The battery box under a drone's hub, 282 x 196 mm in plan, needs a top that ties its walls together, hangs it from the hub and holds the main power socket. From the centre of the box, four corner posts tapped M3 stand at (±135.8, ±92.8) mm, four M4 hangers at (±38, ±88), the socket's M3 feet at (-50, ±24), and the door's 4 mm hinge pin at (-133, 80.8). Each long wall has a flange 16 mm wide that lies against the underside, and the hangers' screws pass up through it. Two 11.5 mm leads climb from the socket and pass upward at (0, ±8.5), and must not chafe. The 5 kg battery pulls with 125 N at 2.5 g, part of it through this piece; 150 a year, used outdoors.

Everything that meets this piece does so in one plane, so it stays a flat sheet: 1.2 mm 5052-H32, laser-cut and anodised, with no bends and no tool to pay for.

It covers the full 282 x 196 mm. Posts and socket get 3.4 mm holes, and the hangers 4.5 mm. The hangers sit 10 mm from the long edges, close to the walls that carry the battery, so the thin sheet hardly bends. The hinge pin's hole is 4.24 mm, a running fit.

The leads pass through a slot of 32 x 40 mm. It is set 4 mm toward the socket, since they come from that side in a bend. Its corners have a 10 mm radius, round which a rubber edge trim can be laid.

A window of 84 x 140 mm opens the other half. It takes off 84 x 140 x 1.2 mm³, about 38 g, where nothing is fastened.

The part in CadQuery (millimetres):

```python
"""Box roof."""

import cadquery as cq

M3_CLEAR = 3.4
M4_CLEAR = 4.5
BOX_L = 282
BOX_W = 196
PANEL_T = 1.2
HANGER_X = 38
FLANGE_HOLE_Y = 88
CORNER_POST = 8
ROOF_WINDOW, ROOF_SLOT, ROOF_CORNER, ROOF_WINDOW_X, ROOF_SLOT_X = (84, 140), (32, 40), 10, 74, -4
DOOR_PIN_D = 4
DOOR_SETBACK = 8
MAIN_PLUG_X = -50
MAIN_EAR_Y = 24
CORNER_X, CORNER_Y = BOX_L / 2 - PANEL_T - CORNER_POST / 2, BOX_W / 2 - PANEL_T - CORNER_POST / 2
DOOR_XY = (DOOR_SETBACK - BOX_L / 2, CORNER_Y - CORNER_POST / 2 - DOOR_SETBACK)


def quartet(x, y):
    return [(x * i, y * j) for i in (1, -1) for j in (1, -1)]


HANGER_XY = quartet(HANGER_X, FLANGE_HOLE_Y)


def rounded_plate(length, width, radius):
    return (
        cq.Workplane("XY")
        .box(length, width, PANEL_T, centered=(True, True, False))
        .edges("|Z")
        .fillet(radius)
    )


result = (
    rounded_plate(BOX_L, BOX_W, 2)
    .cut(rounded_plate(*ROOF_SLOT, ROOF_CORNER).translate((ROOF_SLOT_X, 0, 0)))
    .cut(rounded_plate(*ROOF_WINDOW, ROOF_CORNER).translate((ROOF_WINDOW_X, 0, 0)))
    .faces(">Z")
    .workplane(origin=(0, 0, PANEL_T))
    .pushPoints(quartet(CORNER_X, CORNER_Y) + [(MAIN_PLUG_X, MAIN_EAR_Y), (MAIN_PLUG_X, -MAIN_EAR_Y)])
    .hole(M3_CLEAR)
    .pushPoints(HANGER_XY)
    .hole(M4_CLEAR)
    .pushPoints([DOOR_XY])
    .hole(DOOR_PIN_D + 2 * 0.12)
)
```
